Datum: drive end, centre line, level of the rail's seat; x along, y to the rear.
- Trough of a belt-driven axis, 1,620 mm long.
- Rail: 1,370 mm long, centred at x 760, y -24, on 23 M5 screws at 60 mm pitch. A carriage plate passes 55.4 mm above the seat.
- Belt parts reach y 51.7, and the rail's carriages y -46.
- Drive: shaft at x 32, 32 mm up, entering from the rear through a 22 mm spigot. Its housing bolts on with M5 at x 20 and 70, 4 mm below the seat, and x 70, 22 mm up.
- End plates: four M4 each, at y ±56, 4 mm below and 44 mm above the seat.
- Held from below by M5 at y ±55: x 40 to 1,440 at 200 mm pitch, and x 1,590. They stand beside the 80 mm wide beam that carries the trough.
- Three sensors on the rear side, at x 228, 294 and 1,363, each on two M3 screws 18 mm apart, 38 mm up.
- Two end buffers, each on two M5 screws, at x 62.6 and 1,458.4, y -37 and -11.
- Loads: 400 N down, about 1,000 N of belt force between the ends.
- 20 a year.

Milling a trough 1.6 m long from solid would be the dearest job on the axis. Profiles for 120 mm wide modules are sold by the metre, so I saw one to length and only drill and tap it.

Its walls are 8 mm thick, which leaves 52 mm inside on each side of the centre line. The belt parts clear that by 0.3 mm. The walls end 54 mm above the rail's seat, so the carriage plate passes 1.4 mm over them.

The floor is 10 mm thick and takes the rail's M5 threads right through. The eighteen holding screws enter from below at y ±55, under the walls, where there is more depth than the floor alone gives.

A 24 mm hole in the rear wall clears the drive's spigot by 1 mm all round. The wall isn't meant to centre the drive. Side threads for housing and sensors go straight into the wall and the floor's edge. The U takes the belt force as compression with a little bending.

CAD program (CadQuery, mm):

```python
"""Module base. x = 0 lies 840 mm from the drive end, and z = 0 is the underside, 10 mm below the rail's seat."""

import math
import cadquery as cq


def pm(half, middle=0):
    return (middle - half, middle + half)


def row(pitch, count, middle=0):
    return tuple(middle + pitch * (k - (count - 1) / 2) for k in range(count))


def grid(xs, ys):
    return [(x, y) for x in xs for y in ys]


def upright(x, y, z, turn=0):
    """An upright face that looks to the front, turned to the right by turn."""
    c, s = math.cos(math.radians(turn)), math.sin(math.radians(turn))
    return cq.Plane(origin=(x, y, z), xDir=(c, s, 0), normal=(s, -c, 0))


T25 = 25.4
PITCH = {3: 0.5, 4: 0.7, 5: 0.8, 6: 1, 8: 1.25, 10: 1.5, 12: 1.75, 16: 2}
CORE = {3: 2.5, 4: 3.3, 5: 4.2, 6: 5, 8: 6.8, 10: 8.5, 12: 10.2, 16: 14}
RAIL_PITCH = 60
BLOCK20_H = 30
BUFFER_L = 22
STOP_HOLE_X = 17
STOP_HOLE_YS = pm(13)
SENSOR_HOLES = grid(pm(9), (-3,))
MODULE_XS = (-840, 780)
MODULE_W = 120
MODULE_FLOOR = 10
MODULE_WALL = 8
MODULE_WALL_H = 64
MODULE_L = MODULE_XS[1] - MODULE_XS[0]
MODULE_UNDERSIDE = cq.Plane(origin=(0, 0, 0), xDir=(1, 0, 0), normal=(0, 0, -1))
MODULE_HOLES = grid(row(200, 8, -100) + (750,), pm(MODULE_W / 2 - 5))  # beside the beam, where a key reaches them with the axis complete
MODULE_ENDS = [upright(MODULE_XS[0], 0, 0, -90), upright(MODULE_XS[1], 0, 0, 90)]
MODULE_END_HOLES = [(-56, 54), (56, 54), (-56, 6), (56, 6)]
X_LIMITS = (-10, 1075)
X_RUN_OUT = 35
X_RAIL_HOLES = 23
X_RAIL_Y = -24
X_RANGE = (X_LIMITS[0] - X_RUN_OUT, X_LIMITS[1] + X_RUN_OUT)
X_RAIL_X = -80
X_RAIL_SEAT = cq.Plane(origin=(0, X_RAIL_Y, MODULE_FLOOR), xDir=(1, 0, 0), normal=(0, 0, 1))
BELT_T = 1.7
BELT_PITCH = 5
BELT_PLD = 0.57
X_TEETH = 28
PULLEY_CHEEK_REACH = 32
PULLEY_X = MODULE_XS[0] + PULLEY_CHEEK_REACH
X_PULLEY_R = X_TEETH * BELT_PITCH / 2 / math.pi - BELT_PLD
WING_Z = MODULE_FLOOR + BLOCK20_H + T25
WING_L = 180
PULLEY_Z = WING_Z - BELT_T - X_PULLEY_R
BELL = upright(PULLEY_X, MODULE_W / 2, PULLEY_Z, 180)
CHEEK_BORE = 22
BELL_HOLES = [(12, -36), (-38, -36), (-38, -10)]
REAR_LIFT_X = -612
X_STOPS = (REAR_LIFT_X - WING_L / 2 + X_RANGE[0] - BUFFER_L - T25, REAR_LIFT_X + WING_L / 2 + X_RANGE[1] + BUFFER_L + T25)
X_FLAG_X = 35
X_FLAG_L = 50
X_FLAG_ENDS = pm(X_FLAG_L / 2, REAR_LIFT_X + X_FLAG_X)
X_SENSORS = [upright(x, MODULE_W / 2, WING_Z - 14.5, 180) for x in (X_FLAG_ENDS[0] + X_LIMITS[0], X_FLAG_ENDS[1] + 6, X_FLAG_ENDS[1] + X_LIMITS[1])]  # limit, home, limit


def drill(body, face, points, d, depth):
    return body.copyWorkplane(cq.Workplane(face)).pushPoints(points).hole(d, depth)


def tap(body, face, points, m, depth):
    """Blind tapped holes, drilled three pitches deeper."""
    body = drill(body, face, points, m, depth)
    return drill(body, face, points, CORE[m], depth + 3 * PITCH[m])


def mirrored(half):
    return half + [(-x, y) for x, y in reversed(half)]


def module_section():
    side, inside = MODULE_W / 2, MODULE_W / 2 - MODULE_WALL
    grooves = [p for z in (16, 41) for p in ((side, z - 2), (side - 1.5, z - 1.5), (side - 1.5, z + 1.5), (side, z + 2))]
    return mirrored([(side, 0), *grooves, (side, MODULE_WALL_H), (inside, MODULE_WALL_H), (inside, MODULE_FLOOR)])


base = cq.Workplane("YZ", origin=(MODULE_XS[0], 0, 0)).polyline(module_section()).close().extrude(MODULE_L)
base = tap(base, MODULE_UNDERSIDE, MODULE_HOLES, 5, 9)

rail_holes = grid(row(RAIL_PITCH, X_RAIL_HOLES, X_RAIL_X), (0,))
stop_holes = grid((X_STOPS[0] + STOP_HOLE_X, X_STOPS[1] - STOP_HOLE_X), STOP_HOLE_YS)
base = drill(base, X_RAIL_SEAT, rail_holes + stop_holes, 5, MODULE_FLOOR)

for end in MODULE_ENDS:
    base = tap(base, end, MODULE_END_HOLES, 4, 12)

base = drill(base, BELL, [(0, 0)], CHEEK_BORE + 2, MODULE_WALL)
base = tap(base, BELL, BELL_HOLES, 5, MODULE_WALL + 4)

for sensor in X_SENSORS:
    base = drill(base, sensor, SENSOR_HOLES, 3, MODULE_WALL)

result = base
```
